At the tip of a wheel clamp, a pull rod draws four links inward, and one small piece must connect them. The rod is 14 mm thick and its end 12 mm across over the last 2.5 mm, with an M6 thread in its middle. The links lie at 90 degrees to each other; each has an end 5 mm thick and 9 mm wide, and swings on a hardened 4 mm pin, 14 mm long, 15.5 mm from the rod's axis. The rod pulls with 4.7 kN, shared by the four links, and because the links stand oblique each one carries up to 4.2 kN. Folded, the whole tip must pass a wheel's 66.6 mm bore, and it may brush against the wheel. It works some 40 times an hour. Need: 12 a year.

Four links at right angles make a cross, 40 mm over its arms and 10 mm thick, which stays well inside the bore. Each arm is 14 mm wide, as long as its pin. A 5.2 mm slot takes the link's end with 0.2 mm of play and leaves two cheeks of 4.4 mm.

The pins are pressed into the cheeks. At 4.2 kN each pin sees 4,200 / (2 x 12.6) = 167 MPa in shear, and the cheeks 4,200 / (4 x 8.8) = 119 MPa under it. Wear steel of 450 HB holds that, keeps the press fits tight and takes knocks from wheels. It comes as plate, so the cross is laser cut, then slotted and reamed.

A seat 12.1 mm across and 3 mm deep centres the piece on the rod, and a screw through a 6.6 mm hole holds it. The inner corners are rounded to 3.5 mm, where the arms meet.

The part in FreeCAD (millimetres):

```python
"""Nose hub, drawn where it sits in the clamp: z is the rod's axis, the rod comes from -z, and the piece's middle is at NOSE_Z, about 354.9."""

import math
import FreeCAD as App
import Part
from FreeCAD import Vector

CLEAR = {3: 3.4, 4: 4.5, 5: 5.5, 6: 6.6, 8: 9, 10: 11, 12: 13.5, 16: 17.5, 20: 22}
Z, ORIGIN = Vector(0, 0, 1), Vector(0, 0, 0)


def polar(radius, angle):
    return radius * math.cos(math.radians(angle)), radius * math.sin(math.radians(angle))


ADAPTER = 16
END_THICK = 12
POST_LENGTH = 265
END_PLATE = ADAPTER + POST_LENGTH
PAD_THICK = 6
WHEEL_SEAT = END_PLATE + END_THICK + PAD_THICK  # from z = 0, the face that the clamp is mounted on, to the wheel
WHEEL_BORE = 66.6
WHEEL_HUB = 15
BORE_CHAMFER = 1
PIVOT_R, PIVOT_Z, LONG_LINK, SHORT_LINK = 15.5, WHEEL_SEAT, 48, 28
LINK_WIDE, LINK_R, TONGUE, LINK_PLAY, LINK_PIN = 14, 4.5, 5, 0.2, 4
GRIP_HEIGHTS = (8, 11.3, 7)
HOLLOW_AT = 19.5
HOLLOW_R = 6


def spread(radius, depth):
    """How far a long link swings out until its hollow meets an edge of the wheel's bore."""
    edge, centre = (radius - PIVOT_R, WHEEL_SEAT + depth - PIVOT_Z), (GRIP_HEIGHTS[0] + HOLLOW_R, HOLLOW_AT)
    a, b = math.hypot(*edge), math.hypot(*centre)
    return math.degrees(math.atan2(*edge) - math.atan2(*centre) + math.acos((a**2 + b**2 - HOLLOW_R**2) / (2 * a * b)))


SPREAD = min(spread(WHEEL_BORE / 2, WHEEL_HUB - BORE_CHAMFER), spread(WHEEL_BORE / 2 + BORE_CHAMFER, WHEEL_HUB))
KNEE = Vector(PIVOT_R + polar(LONG_LINK, SPREAD)[1], 0, PIVOT_Z + polar(LONG_LINK, SPREAD)[0])
NOSE_Z = KNEE.z + math.sqrt(SHORT_LINK**2 - (KNEE.x - PIVOT_R) ** 2)
QUARTERS = (0, 90, 180, 270)


def cross(width, reach, z0, z1):
    """A cross with its four inner corners rounded."""
    along_x = Part.makeBox(2 * reach, width, z1 - z0, Vector(-reach, -width / 2, z0))
    along_y = Part.makeBox(width, 2 * reach, z1 - z0, Vector(-width / 2, -reach, z0))
    body = along_x.fuse(along_y).removeSplitter()
    corners = [
        e for e in body.Edges
        if abs(abs(e.CenterOfMass.x) - width / 2) < 0.01 and abs(abs(e.CenterOfMass.y) - width / 2) < 0.01
    ]
    return body.makeFillet(3.5, corners)


def pivot_holes(z, half, d):
    """A hole across each of the four arms."""
    holes = []
    for a in QUARTERS:
        way = Vector(*polar(1, a + 90), 0)
        start = Vector(*polar(PIVOT_R, a), z) - way * (half + 1)
        holes.append(Part.makeCylinder(d / 2, 2 * half + 2, start, way))
    return holes


def slot_plan(start, end, z):
    """A slot for a link's tongue along x, round at its start."""
    r = (TONGUE + LINK_PLAY) / 2
    a, b = Vector(start + r, r, z), Vector(start + r, -r, z)
    c, d = Vector(end, -r, z), Vector(end, r, z)
    edges = [
        Part.Arc(a, Vector(start, 0, z), b).toShape(),
        Part.LineSegment(b, c).toShape(),
        Part.LineSegment(c, d).toShape(),
        Part.LineSegment(d, a).toShape(),
    ]
    return Part.Face(Part.Wire(edges))


def nose_cuts():
    slot = slot_plan(8, 28, NOSE_Z + 5).extrude(Vector(0, 0, -11))
    slots = [slot.rotated(ORIGIN, Z, a) for a in QUARTERS]
    hole = Part.makeCylinder(CLEAR[6] / 2, 12, Vector(0, 0, NOSE_Z - 6))
    seat = Part.makeCylinder(12.1 / 2, 4, Vector(0, 0, NOSE_Z - 6))
    return [*slots, hole, seat, *pivot_holes(NOSE_Z, LINK_WIDE / 2, LINK_PIN - 0.02)]


nose = cross(LINK_WIDE, PIVOT_R + LINK_R, NOSE_Z - 5, NOSE_Z + 5)
for tool in nose_cuts():
    nose = nose.cut(tool)

result = nose.removeSplitter()
Part.show(result)
```
